Ten a year of the lid over a slewing drive's gears; it also carries the gearbox. Datum: slew axis and the housing's top face, heights upward.

The housing is 384 across, with a lobe 106 wide reaching 265 out at 0°. It has seventeen M6 bolts on a 370 circle, every 20° except 0°, and a 6 mm dowel at radius 184, 170°, standing 6 high. Inside turn a ring gear (345 across, top at 11) and two gears of 47.5, centred 191.25 and 233.75 out, tops at 12.9 or less. The nearer one's 12 mm pin ends at 17.

The gearbox stands over the outer gear: spigot 49.95 by 4, four M5 screws into the housing, 13 inward and 8 outward of its axis, 44.5 to each side. A lip seal, 321 x 329 x 6, runs on the ring gear. Flat faces at 97° and 103° must stop a dog (radii 147.1 to 158.9, top at 14.7) with 2140 N. A bolt's head and nut sweep the inner edge at 20. Grease inside, spray outside.

The lid is a roof, a gearbox seat and a stop in one. It is milled from a laser-cut 6061-T6 blank that follows the housing's outline. At 19 high it passes under the bolt's head and nut.

The gear room is 350 across, 2.5 clear of the ring gear all round, under a roof 4 thick. A groove 1.5 deep in that roof holds the seal and leaves 5.5 for its 6, so the lip is pressed. The slot for the two small gears is 53 wide and stops at 13, which leaves 6 of metal under the gearbox.

The striker hangs from the roof to 0.3 above the ring gear. Being milled with the lid, it needs no screws to carry the 2140 N. It meets the dog over 11.8 by 3.4, under 60 MPa.

The gear's pin and the dowel both enter the lid and place it, so the gearbox's pinion meshes properly with that gear. An M6 hole in the rim takes a grease nipple.

The part in FreeCAD (millimetres):

```python
"""Slew lid. The idler's pin and one dowel place it on the housing. The slew's striker is milled with it.
Heights count from 29 below the housing's top face, which is at HOUSING_TOP."""

import math
import FreeCAD as App
import Part
from FreeCAD import Vector

X = Vector(1, 0, 0)
Z = Vector(0, 0, 1)


def polar(radius, angle, z=0):
    return Vector(radius * math.cos(math.radians(angle)), radius * math.sin(math.radians(angle)), z)


LEAD_IN = 0.5
PILOT_PLAY = 0.05
END_PLAY = 0.2
CLEAR = {3: 3.4, 4: 4.5, 5: 5.5, 6: 6.6, 8: 9, 10: 11, 16: 17.5}
DOWEL_D, DOWEL_L = 6, 12
COVER_Z, COVER_T = 8, 8  # underside and thickness of the plate under the housing; the idler's pin starts at its top
COVER_TOP = COVER_Z + COVER_T
BOLT_CIRCLE = 370
RING_BOLTS = [polar(BOLT_CIRCLE / 2, 20 * k) for k in range(1, 18)]
HOUSING_OD, HOUSING_TOP = 384, 29
LOBE_REACH, LOBE_W, LOBE_R, LOBE_BLEND = 265, 106, 20, 12
LID_TOP, LID_CEILING, LID_ID, LID_ROOM = 48, 44, 294, 350
LID_GROOVE = (160.5, 164.5, 45.5)  # inner radius, outer radius, roof
PINION_ROOM = 53
PINION_CEILING = 42
LID_DOWEL = polar(184, 170)
NIPPLE_THREAD, NIPPLE_WAY = 6, polar(1, 310)
NIPPLE_AT = NIPPLE_WAY * (HOUSING_OD / 2) + Z * 36
DOG_R = 153
DOG_GROOVE_W = 12
DOG_PLAY = 0.3
STRIKER_ANGLE = 100
STRIKER_ARC = 3
SLEW_MODULE = 2.5
RING_TEETH = 136
PINION_TEETH = 17
IDLER_AT = X * (SLEW_MODULE * (RING_TEETH + PINION_TEETH) / 2)
PINION_AT = IDLER_AT + X * (SLEW_MODULE * PINION_TEETH)
GEAR_TOP = 40
STRIKER_Z = GEAR_TOP + DOG_PLAY
IDLER_PIN = 12
IDLER_PIN_L = 30
SPIGOT_D = 50
EAR_X = (-13, 8)
EAR_Y = 44.5
EAR_SCREWS = [Vector(x, s * EAR_Y, 0) for x in EAR_X for s in (-1, 1)]
SLEW_CASE_SCREWS = [PINION_AT + p for p in EAR_SCREWS]


def hole(d, depth, at, way=Z):
    """A bore from its mouth at a point; the mouth faces the way."""
    return Part.makeCylinder(d / 2, depth, at, way * -1)


def countersink(d, mouth, at, way=Z):
    return Part.makeCone(mouth / 2, d / 2, (mouth - d) / 2, at, way * -1)


def seat(d, depth, at, way=Z):
    """A fitting bore with its lead-in."""
    return hole(d, depth, at, way).fuse(countersink(d, d + 2 * LEAD_IN, at, way))


def face(*curves):
    return Part.Face(Part.Wire([c.toShape() for c in curves]))


def lobed_outline(z):
    """Outline of the slew housing and its lid, with the lobe for the idler and the pinion."""
    r, w = HOUSING_OD / 2, LOBE_W / 2

    def below(p):
        return Vector(p.x, -p.y, p.z)

    # blend between the round housing and the lobe's side
    y = w + LOBE_BLEND
    x = math.sqrt((r + LOBE_BLEND) ** 2 - y ** 2)
    angle = math.degrees(math.atan2(y, x))
    rim = polar(r, angle, z)
    blend = Vector(x, y, z) + polar(LOBE_BLEND, (180 + angle + 270) / 2)
    side = Vector(x, w, z)

    # rounded corner at the lobe's end
    corner = Vector(LOBE_REACH - LOBE_R, w - LOBE_R, z)
    start, middle, end = [corner + polar(LOBE_R, a) for a in (90, 45, 0)]

    return face(
        Part.Arc(rim, Vector(-r, 0, z), below(rim)),
        Part.Arc(below(rim), below(blend), below(side)),
        Part.LineSegment(below(side), below(start)),
        Part.Arc(below(start), below(middle), below(end)),
        Part.LineSegment(below(end), end),
        Part.Arc(end, middle, start),
        Part.LineSegment(start, side),
        Part.Arc(side, blend, rim),
    )


def pinion_room():
    """Takes the idler and the pinion, and opens into the ring gear's room."""
    r = PINION_ROOM / 2
    idler, pinion = [p + Z * HOUSING_TOP for p in (IDLER_AT, PINION_AT)]
    up = Vector(0, r, 0)
    return face(
        Part.LineSegment(idler - up, pinion - up),
        Part.Arc(pinion - up, pinion + X * r, pinion + up),
        Part.LineSegment(pinion + up, idler + up),
        Part.Arc(idler + up, idler - X * r, idler - up),
    )


def sector(inner, outer, middle, arc, z):
    """Part of a ring about the slew axis, with flat radial ends."""
    a, b, c = [polar(inner, middle + t, z) for t in (-arc, 0, arc)]
    d, e, f = [polar(outer, middle + t, z) for t in (-arc, 0, arc)]
    return face(Part.LineSegment(a, d), Part.Arc(d, e, f), Part.LineSegment(f, c), Part.Arc(c, b, a))


def striker():
    """It starts inside the lid's bore, which trims it."""
    return sector(LID_ID / 2 - 2, DOG_R + DOG_GROOVE_W / 2, STRIKER_ANGLE, STRIKER_ARC, STRIKER_Z)


height = LID_TOP - HOUSING_TOP
part = lobed_outline(HOUSING_TOP).extrude(Z * height)
part = part.cut(hole(LID_ROOM, LID_CEILING - HOUSING_TOP, Z * HOUSING_TOP, Z * -1))
part = part.cut(pinion_room().extrude(Z * (PINION_CEILING - HOUSING_TOP)))
part = part.fuse(striker().extrude(Z * (LID_CEILING - STRIKER_Z))).removeSplitter()
part = part.cut(hole(LID_ID, height, Z * LID_TOP))

groove_inner, groove_outer = [
    Part.makeCylinder(r, LID_GROOVE[2] - LID_CEILING, Z * LID_CEILING) for r in LID_GROOVE[:2]
]
part = part.cut(groove_outer.cut(groove_inner))

part = part.cut(seat(SPIGOT_D, LID_TOP - PINION_CEILING, PINION_AT + Z * LID_TOP))
part = part.cut(seat(IDLER_PIN + PILOT_PLAY, COVER_TOP + IDLER_PIN_L + END_PLAY - PINION_CEILING,
                     IDLER_AT + Z * PINION_CEILING, Z * -1))
for points, d in ((RING_BOLTS, CLEAR[6]), (SLEW_CASE_SCREWS, CLEAR[5])):
    for p in points:
        part = part.cut(hole(d, height, p + Z * LID_TOP))
part = part.cut(seat(DOWEL_D + PILOT_PLAY, DOWEL_L / 2 + 1, LID_DOWEL + Z * HOUSING_TOP, Z * -1))
part = part.cut(hole(NIPPLE_THREAD, (HOUSING_OD - LID_ROOM) / 2 + 1, NIPPLE_AT, NIPPLE_WAY))

result = part.removeSplitter()
Part.show(result)
```
